When somebody tugs a motor's leads, the pull must end at the sheaths and not reach the cores, which are plugged in or, for the earth, screwed down. Two of these parts face each other across two rubber-sheathed leads, 7 mm in diameter and 11 mm apart, and a metal box screwed down over them presses them together, against a rubber gasket across the pocket's mouth. The gasket is 1 mm thick and has 0.8 mm of room under the box, so a pair as high as the pocket squeezes it by 0.2 mm. The box's pocket is 10.5 mm high; it is 20.6 mm wide at its mouth and 19.5 at its roof, and about 5 mm is free along the leads behind a rubber seal. The place is warm and may be oily. Each motor takes two, so 40,000 a year.

Both halves can be the same piece if they meet at the leads' middle plane, so each is 5.25 mm high and one mould serves. I mould it in glass-filled PA6, which stays stiff when warm and stands oil.

The body is 4.6 x 19.2 mm and narrows by 1 degree a side, which releases it from the mould. Each half-round seat is 6.6 mm across, so it holds the 7 mm sheath lightly all along. In the middle a tooth closes to 5.6 mm, pressing 0.7 mm into the rubber from each side. Its tip is a flat 0.6 mm wide with sloping flanks, so it grips without cutting. Between the seats 4.4 mm of solid plastic carries the clamping force when the halves meet.

The model, in CadQuery:

```python
"""Lead jaw. One of two toothed jaws, which the box's screws draw shut on both sheaths; they meet at z = 0."""

import cadquery as cq

BOX_ROOM = (22, 20.6, 10.5)
LEAD_PITCH = 11
LEAD_H = BOX_ROOM[2] / 2
JAW = (4.6, 19.2)  # along the leads, across
JAW_SEAT = (6.6, 5.6)  # diameter, and between the teeth


(length, width), (seat, teeth) = JAW, JAW_SEAT
jaw = (
    cq.Workplane("XY")
    .placeSketch(cq.Sketch().rect(length, width).vertices().fillet(0.6))
    .extrude(LEAD_H, taper=1)
)
for y in (-LEAD_PITCH / 2, LEAD_PITCH / 2):
    line = [(-length, 0), (-length, seat / 2), (-0.8, seat / 2), (-0.3, teeth / 2), (0.3, teeth / 2), (0.8, seat / 2), (length, seat / 2), (length, 0)]
    jaw = jaw.cut(cq.Workplane("XY", origin=(0, y, 0)).polyline(line).close().revolve(360, (0, 0, 0), (1, 0, 0)))

result = jaw
```
